A hand terminal sits on this plate beside an autosampler, and the user tilts it by hand to read it. The terminal needs a flat of at least 38 by 70 mm and a stop at least 4 mm high along one long edge, no more than 35 mm from the tilt axis, on the face away from the hinge. The hinge is the end of a 10 mm square bar with an M4 thread in its middle, and the tilt axis runs along the bar and parallel to the stop; with 15 N anywhere on the stop the plate must hold its angle, in a laboratory, for 1,000 units a year.

Plate, stop and hinge rib share one section along the tilt axis, so I extrude them together in 6063-T6 and saw to 82 mm. The rib is then milled away except for two lugs, each 5 mm thick and 13 mm wide. The plate is 51 mm wide and 3.5 mm thick; the stop is a lip 5 mm high.

The near lug is clamped against the bar's end by an M4 screw through a 4.5 mm hole. The lip's outer edge is 32 mm from the axis, so 15 N turns the plate with 0.48 N m. At 3 kN, a ribbed washer of 2.8 mm mean radius and a friction of 0.2 hold 1.7 N m, and the user can still reset the angle by easing one screw.

A push at the far end bends the near lug with 15 × 80 = 1,200 N mm. Across the hole 8.5 by 5 mm remain, so the stress is 34 MPa.

CAD program (build123d, mm):

```python
"""Holder plate. It tilts about y; a screw with 3 kN of preload clamps the near lug to the bar."""

from build123d import *

M3 = 3
M4 = 4
M5 = 5
CLEAR = {M3: 3.4, M4: 4.5, M5: 5.5}
BAR_S = 10
HOLDER_W, HOLDER_L, HOLDER_T, HOLDER_LIP, HOLDER_LEFT = 51, 82, 3.5, (8, 5), 32
LUG_W, LUG_T, LUG_H, LUG_INSET, LIP_HOLE = 13, 5, 9, 2, 3


def span(u0, u1, v0, v1, radius=0):
    """A rectangle between two pairs of edges."""
    w, h = abs(u1 - u0), abs(v1 - v0)
    with BuildSketch(mode=Mode.PRIVATE) as s:
        with Locations(((u0 + u1) / 2, (v0 + v1) / 2)):
            RectangleRounded(w, h, radius) if radius else Rectangle(w, h)
    return s.sketch


HOLDER_TOP = BAR_S / 2 - LUG_H


def holder_section():
    left, under = -HOLDER_LEFT, HOLDER_TOP - HOLDER_T
    with BuildSketch(mode=Mode.PRIVATE) as s:
        add(span(left, left + HOLDER_W, under, HOLDER_TOP))
        add(span(left, left + HOLDER_LIP[0], under - HOLDER_LIP[1], under))
        add(span(-LUG_W / 2, LUG_W / 2, HOLDER_TOP, BAR_S / 2))
        Circle(CLEAR[M4] / 2, mode=Mode.SUBTRACT)
        with Locations((left + HOLDER_LIP[0] / 2, under - HOLDER_LIP[1] + HOLDER_LIP[0] / 2)):
            Circle(LIP_HOLE / 2, mode=Mode.SUBTRACT)
    return s.sketch


with BuildPart() as p:
    extrude(Plane.XZ * holder_section(), amount=HOLDER_L)
    with BuildSketch(Plane.XY.offset(HOLDER_TOP)):
        add(span(-LUG_W, LUG_W, -LUG_T, LUG_T + LUG_INSET - HOLDER_L))
        add(span(-LUG_W, LUG_W, LUG_INSET - HOLDER_L, -HOLDER_L - 1))
    extrude(amount=2 * BAR_S, mode=Mode.SUBTRACT)

result = p.part
```
